This spinning disc breaks crop spray into drops. It sits on a motor shaft at 14,000 rpm and throws 2.5 L/min off its rim.

Take the shaft's shoulder, which is 6 mm across, as datum, with distances going away from the motor. The shaft is 5 mm across with one flat 2 mm from its axis, for 9.5 mm; then an M4 thread follows. Liquid drips from a 6 mm outlet whose centre is 24 mm off the axis and whose end is 3 mm past the shoulder. A flat ring, 76 mm outside and 57 mm inside, will be joined to your part 5 mm past the shoulder and closes the channels toward the motor.

The motor gives 0.1 N m. The disc meets pesticides, and is taken off for cleaning. We make 40,000 a year.

Liquid must reach rim speed without slipping, so the disc carries 24 radial vanes, each 1.2 mm thick. They start 19 mm from the axis, inside the point where the liquid lands, and run nearly to the 76 mm rim. Their edges lie at 5 mm, where the ring is welded on and turns the gaps into channels.

Throwing 0.042 kg/s at 1466 rad/s and 38 mm takes 0.09 N m, which alone is just inside the motor's 0.1 N m. But the vanes are a fan too. The channels open about 600 mm² at the rim; if air leaves them at a third of the rim's speed, some 18 m/s, that is 0.013 kg/s and another 0.03 N m. At about 0.12 N m in all, the motor is overloaded by a fifth at full flow. Before the disc is made, it needs a motor that gives 0.15 N m steadily.

Acetal resists most spray chemicals and moulds accurately, which helps balance. The rim runs at 56 m/s, so ρv² is only about 4.4 MPa. The plate is 2 mm thick.

The hub is 10 mm long, 0.5 mm more than the shaft's flatted part, so a nut clamps it against the shoulder. Its D-shaped bore tapers from a loose fit at the shoulder to a close one at the nut: it slides on easily, yet runs true. At the shoulder the hub bears on only about 8 mm². An M4 nut at its usual 2 kN would press on it with 250 MPa, and acetal yields near 65 MPa. So use a self-locking nut and tighten it only 0.2 N m beyond its own drag: that gives about 250 N and 32 MPa, and the flat carries the torque. Everything draws along the axis.

CAD program (CadQuery, mm):

```python
"""Atomizer disc. z runs away from the motor; the shaft's shoulder is at z = -6."""

import math
import cadquery as cq

ATOMIZER_D = 76


def d_shape(plane, d, flat):
    """A shaft's section with one flat."""
    y = math.sqrt((d / 2) ** 2 - flat**2)
    return plane.moveTo(flat, y).threePointArc((-d / 2, 0), (flat, -y)).close()


body = (
    cq.Workplane("XZ")
    .polyline([(0, -6), (5, -6), (5.2, 2), (ATOMIZER_D / 2 - 0.1, 2), (ATOMIZER_D / 2, 4), (0, 4)])
    .close()
    .revolve(360, (0, 0, 0), (0, 1, 0))
)

x0, x1 = 19, ATOMIZER_D / 2 - 1
vanes = (
    cq.Workplane(cq.Plane(origin=(0, 0, 2.1), xDir=(1, 0, 0), normal=(0, 0, -1)))
    .polarArray((x0 + x1) / 2, 0, 360, 24)
    .rect(x1 - x0, 1.2)
    .extrude(3.1, taper=1)
)

bore = d_shape(cq.Workplane("XY", origin=(0, 0, -7)), 5.25, 2.13).extrude(12, taper=0.55)

result = body.union(vanes).cut(bore)
```
